One pin does two jobs in a self-rolling ball: it is the drive box's bearing at one pole, and it signals that the ball is open. Distances run outward along its axis from the spring's seat.

- Guide in the spring's block: 2.8 mm bore, from -1 to 0. Pin, spring and block must stay together as a unit.
- Spring, 3.4 mm outside, is 3.7 mm long with the ball closed.
- Box collar: 4.2 mm bore, 7.1 to 10.3.
- Shell bush: 4.2 mm bore, floor at 14.6, which holds the pin in when closed. A funnel leads to it; the pin may arrive 3 mm off centre.
- Open, the pin moves out 2 mm and must touch a wire whose near side is at 6.5 and which ends 2.7 mm beside the axis. Allow 0.5 mm more travel.
- It carries the signal from spring to wire.
- Falls put 220 N sideways at 12.3.
- 200,000 a year.

Brass conducts, runs well in a greased bush and heads cold, which at this volume beats turning: the stem is extruded, the flange upset.

The bearing end is 4 mm, with a rounded tip that slides down the funnel. The flange, 8 mm across and 0.8 thick, gives the spring its seat and reaches well past the wire's end.

The stem is sized by the fall. With 220 N at 12.3 and the collar's middle at 8.7, the guide takes 220 x 3.6 / 9.2 = 86 N. At the flange that bends the stem with 86 x 4.2 = 361 N mm. A 2.6 mm stem sees 210 MPa, which work-hardened brass can bear; a 2 mm one would see 460.

The stem runs through spring and block, and its end is then staked to a head of 3.4 mm. With the ball closed, the head stands 2.5 mm off the block: 2 mm of travel and 0.5 to spare, so the spring always presses the flange onto the wire.

CAD program (build123d, mm):

```python
"""Interlock pin."""

from build123d import *

PIN_TIP = 35
PLAY = 0.2
PIN_D, PIN_FLANGE_D, PIN_FLANGE, FLANGE_AT, STEM_D, PIN_TRAVEL = 4, 8, 0.8, 24.1, 2.6, 2
BLOCK_BOTTOM = 19.4
STAKE_D, STAKE = 3.4, 0.5  # the stem's end is upset under the block, which keeps pin and spring in it
OVERTRAVEL = 0.5
STEM_LENGTH = FLANGE_AT - BLOCK_BOTTOM + PIN_TRAVEL + OVERTRAVEL + STAKE


def pin_profile(staked=True):
    """Radius and height, from the stem's end round to the tip; the flange's underside is z = 0. Until it is staked, the head's metal lengthens the stem."""
    stem, flange, pin, tip = STEM_D / 2, PIN_FLANGE_D / 2, PIN_D / 2, PIN_TIP - FLANGE_AT
    head, neck = STAKE_D / 2, STAKE - STEM_LENGTH
    if staked:
        end = [(0, -STEM_LENGTH), (head, -STEM_LENGTH), (head, neck), (stem, neck)]
    else:
        low = neck - STAKE * (head / stem) ** 2
        end = [(0, low), (stem - PLAY, low), (stem, low + PLAY)]
    return [*end, (stem, -0.15), (stem + 0.15, 0),
            (flange - 0.15, 0), (flange, 0.15), (flange, PIN_FLANGE - 0.15), (flange - 0.15, PIN_FLANGE), (pin + 0.3, PIN_FLANGE), (pin, PIN_FLANGE + 0.3),
            (pin, tip - 1.2), (pin - 0.15, tip - 0.75), (pin - 0.55, tip - 0.35), (pin - 1.3, tip), (0, tip)]


outline = pin_profile()

with BuildPart() as solid:
    with BuildSketch(Plane.XZ):
        Polygon(*outline, align=None)
    revolve(axis=Axis.Z)

result = solid.part
```
